Forty a year are needed of the seat from which a loader's battery carrier hangs.
- Datum: x from the machine's middle, y forward, z up from the floor.
- An upright M24 screw at x = 0, y = 762 hangs by its head on a washer 46 mm across, whose underside is at z = 440. It is turned from above.
- The carrier weighs 733 kg; with bumps, count on 15 kN downward.
- Neighbours: two towers with inner faces at x = ±158, and behind, an upright steel guide plate whose front face is at y = 732, solid here from z = 388 to 470.
- Ahead of y = 859 an oil tank takes the space.
- A 25 mm service pin, 355 mm long with a 34 mm collar, needs a place to hang when not in use.

The screw needs a stiff ledge in a corner with steel on three sides. A 20 mm S355 plate, laser cut, fills it from tower to tower and from the guide plate to y = 800.

Resting on its ends only, it would see 15 kN × 316 ÷ 4 = 1.19 kN m. On the section left beside the screw hole that is 415 MPa, above the steel's yield. So it is welded along the guide plate as well. The load then stands only 30 mm from that seam: 450 N m on 100 mm of its length is 68 MPa.

The screw's hole is 25 mm, and the washer has 7 mm of plate behind it and 15 in front. A 26 mm hole at x = −100 stows the service pin by its collar, clear of the screw.

The model, in CadQuery:

```python
"""Jack bracket."""

import cadquery as cq

CLEAR = {3: 3.4, 4: 4.5, 5: 5.5, 6: 6.6, 8: 9, 10: 11, 12: 13.5, 14: 15.5, 16: 17.5, 20: 22, 24: 25}


def both(half, centre=0):
    return centre - half, centre + half


TOWER_X = 158
TUB_Y = (800, 1640)
LOCK_STOW_X = -100
BULKHEAD_Y = (700, 712)
PAD = (28, 50, 5)
PAD_PLAY = 0.2
GUIDE_T = 15
GUIDE_Y = both(GUIDE_T / 2, BULKHEAD_Y[1] + PAD[2] + PAD_PLAY + GUIDE_T / 2)
JACK_Y = 762
JACK_SEAT = (420, 440)


def make_jack_bracket():
    return (
        cq.Workplane("XY", origin=(0, GUIDE_Y[1], JACK_SEAT[0]))
        .box(2 * TOWER_X, TUB_Y[0] - GUIDE_Y[1], JACK_SEAT[1] - JACK_SEAT[0], centered=(True, False, False))
        .faces(">Z")
        .workplane(origin=(0, JACK_Y, JACK_SEAT[1]))
        .pushPoints([(0, 0)])
        .hole(CLEAR[24])
        .pushPoints([(LOCK_STOW_X, 0)])
        .hole(26)
    )


result = make_jack_bracket()
```
